A robot charges through three contact bars in its nose. Design the housing that holds them in the front shell.

Datum: the shell's outer face, at the middle of its opening, which is 132 × 58 mm with 6 mm corners. The bars are 104 × 10 × 4 mm, lie level at 13 mm pitch, and each has two M4 studs 72 mm apart. Their faces must lie about 12 mm behind the shell's, out of casual reach. The outer two, plus and minus, carry 30 A; the middle one is the pilot, which only signals. A coin or key must not easily bridge two bars.

Behind, one stud of each bar takes a ring lug, clamped between two nuts and not against the plastic. The first nut is 3.2 mm high, so the lug's 6 mm barrel lies 3.2 to 9.2 mm behind the floor. It points along the bar toward the middle, 8 to 18 mm from the stud, and must not turn onto its neighbour. The material must put itself out if a contact overheats. Wet floors, daily docking; 200 a year.

Current and heat decide the material: flame-retardant ABS V0. Floor, ribs and studs need exact places, and the part is small, so I have it injection-moulded even at 200 a year.

- **Fit:** a 131 × 57 mm box enters the opening with 0.5 mm a side. A 144 × 70 × 2 mm flange laps the shell by 6 mm for the glue.
- **Depth:** the bars lie on a 2 mm floor, with their faces about 12 mm behind the shell's.
- **Walls:** the ends slope by 20° and the long sides by 8°. They guide the dock's contacts in and free the part from the mould.
- **Ribs in front:** four ribs, 5.5 mm high, stand between and beside the bars. They rise 1.5 mm above the 4 mm bars, so a flat object lies on plastic.
- **Ribs behind:** a pair 6.1 mm apart holds each lug's 6 mm barrel and stops it turning when the nut is tightened.

Six 4.5 mm holes take the studs.

The part in build123d (millimetres):

```python
"""Dock insert."""

import math
from build123d import *

SIDES = (-1, 1)
BOND = 0.15
DOCK_SIZE = (144, 70)


def outline(points, radii=0):
    """A polygon with rounded corners, as a face for a sketch."""
    points = [Vector(*p) for p in points]
    radii = radii if isinstance(radii, list) else [radii] * len(points)
    stops, edges = [], []
    for a, b, c, r in zip([points[-1], *points], points, [*points[1:], points[0]], radii):
        u, v = (a - b).normalized(), (c - b).normalized()
        half = math.radians(u.get_angle(v)) / 2
        stops.append((b + u * (r / math.tan(half)), b + (u + v).normalized() * (r / math.sin(half) - r), b + v * (r / math.tan(half))))
    for here, there, r in zip(stops, [*stops[1:], stops[0]], radii):
        edges += [Edge.make_three_point_arc(*here)] if r else []
        edges.append(Edge.make_line(here[2], there[0]))
    face = Face(Wire(edges))
    return face if face.normal_at().Z > 0 else -face


def bore(seats, d, depth, above=1):
    """Holes into the part under construction, one at each seat."""
    add([Solid.make_cylinder(d / 2, depth + above, Plane(s).offset(-depth)) for s in seats], mode=Mode.SUBTRACT, clean=False)


def rounded_face(size, radius):
    return outline([(u * size[0] / 2, v * size[1] / 2) for u, v in ((-1, -1), (1, -1), (1, 1), (-1, 1))], radius)


def pair(place, pitch, z=0):
    return [place * Pos(u * pitch / 2, 0, z) for u in SIDES]


def wall_of(form, wall):
    add(form(0))
    add(form(wall), mode=Mode.SUBTRACT)


DOCK_DEPTH, DOCK_WALL, DOCK_PITCH, DOCK_RIB = 16, 2, 13, (106, 2, 5.5)  # the ribs stand between the contacts, and proud of them
CONTACT_STUDS = 72
LUG_KEY, LUG_KEY_AT = (8, 1.6, 8), (13, 3.85)  # two ribs behind keep each cable lug from turning onto its neighbour
DOCK_CONTACTS = [Pos(0, k * DOCK_PITCH, BOND - DOCK_DEPTH) for k in (-1, 0, 1)]  # plus, pilot, minus


def dock_pocket(wall):
    w, h = DOCK_SIZE
    rings = [((w - 13, h - 13), BOND), ((w - 26, h - 18), BOND - DOCK_DEPTH - DOCK_WALL)]
    return Solid.make_loft([(Plane.XY.offset(z + wall) * rounded_face((a - 2 * wall, b - 2 * wall), 6 - wall)).outer_wire() for (a, b), z in rings])


with BuildPart() as dock:
    with BuildSketch(Plane.XY.offset(BOND)):
        RectangleRounded(*DOCK_SIZE, 6)
    extrude(amount=DOCK_WALL)
    wall_of(dock_pocket, DOCK_WALL)
    with BuildSketch(Plane.XY.offset(BOND - DOCK_DEPTH)):
        with GridLocations(0, DOCK_PITCH, 1, len(DOCK_CONTACTS) + 1):
            Rectangle(*DOCK_RIB[:2])
    extrude(amount=DOCK_RIB[2], taper=2)
    with BuildSketch(Plane.XY.offset(BOND - DOCK_DEPTH - DOCK_WALL)):
        with Locations([contact * Pos(CONTACT_STUDS / 2 - LUG_KEY_AT[0], side * LUG_KEY_AT[1], DOCK_DEPTH - BOND) for contact in DOCK_CONTACTS for side in SIDES]):
            Rectangle(*LUG_KEY[:2])
    extrude(amount=-LUG_KEY[2], taper=1)
    bore([s for contact in DOCK_CONTACTS for s in pair(contact, CONTACT_STUDS)], 4.5, 3)

result = dock.part
```
